Job: hold a glass filter holder upright in a metal cup and keep 80 kPa of vacuum in.

The cup's mouth is 37.8 mm across inside, with a 0.8 mm rounded edge. From there it narrows by 0.32 mm of diameter per mm of depth, for 19 mm. The holder's glass stem is 15.5 mm in diameter and runs down through the centre. It widens into a bowl 50 mm above the mouth. Users push the stem through by hand, set its height by sliding, and pull the whole holder out by gripping this part.

Vacuum draws the part into the cup with about 90 N and the stem downward with 15 N, to which the full holder adds 7 N of weight. It meets water and ethanol and is autoclaved at 121 °C. We need 5,000 a year.

It has to seal on two faces and survive steam and ethanol, so I mould it in EPDM.

The lower 16 mm follows the cup's taper exactly, from 33 mm at the bottom to 38.1 mm. That is 0.32 mm larger than the cup at every depth, so it bears over the full 16 mm. The cup's taper goes on for another 3 mm, which lets vacuum wedge it deeper without bottoming.

Above the mouth the body stands out 20 mm and widens to 42 mm, which gives fingers something to pull and stays below the bowl. The outside widens all the way to the top face, so the taper is also the mould's draft, with the parting line at that face. The bore is straight below its countersink, and the rubber stretches off the core pin.

The bore is 14 mm. It stretches by 1.5 mm over the stem and grips it at any height. A 45° countersink, 17.5 mm wide, guides the stem in. The bottom edge is rounded by 0.8 mm to enter the cup.

Dry, the bore grips too hard for a hand on glass. In EPDM of 50 Shore A it presses with about 0.15 MPa on 1,670 mm² of stem, 250 N in all, and dry rubber drags with nearly as much. A stem pushed askew at that force can snap and cut the hand. So the instructions must say: wet stem and bore with water first, and hold the stem in a cloth, close to the stopper. At a wet friction of 0.2 it slides at about 50 N, still twice the 22 N that vacuum and weight put on it.

The part in OpenSCAD (millimetres):

```openscad
// Black stopper.

$fn = 96;

NO_8_TOP = 41;
NO_8_BOTTOM = 33;
NO_8_H = 25;
STOPPER_IN = 16;
BLACK_STOPPER = [42, 20];  // top diameter, height above the waist
STOPPER_BORE = 14;  // the bore is stretched over the stem
STOPPER_EDGE = 0.8;
STOPPER_SINK = 17.5;
STOPPER_TAPER = (NO_8_TOP - NO_8_BOTTOM) / NO_8_H;

// [r, z] from the top face down.
function stopper_bore(out) = [
    [STOPPER_SINK / 2, 0],
    [STOPPER_BORE / 2, (STOPPER_BORE - STOPPER_SINK) / 2],
    [STOPPER_BORE / 2, -out - STOPPER_IN]
];

// Rounded bottom edge, from the bottom face up to the tapered side.
function stopper_edge(out, steps = 16) =
    let (
        sweep = 90 - atan(STOPPER_TAPER / 2),
        r = NO_8_BOTTOM / 2 - STOPPER_EDGE * tan(sweep / 2),
        z = -out - STOPPER_IN + STOPPER_EDGE
    )
    [for (i = [0 : steps])
        let (a = -90 + sweep * i / steps)
        [r + STOPPER_EDGE * cos(a), z + STOPPER_EDGE * sin(a)]];

module make_stopper(top, out) {
    waist = NO_8_BOTTOM + STOPPER_TAPER * STOPPER_IN;
    rotate_extrude()
        polygon(concat(
            stopper_bore(out),
            stopper_edge(out),
            [[waist / 2, -out], [top / 2, 0]]
        ));
}

make_stopper(BLACK_STOPPER[0], BLACK_STOPPER[1]);
```
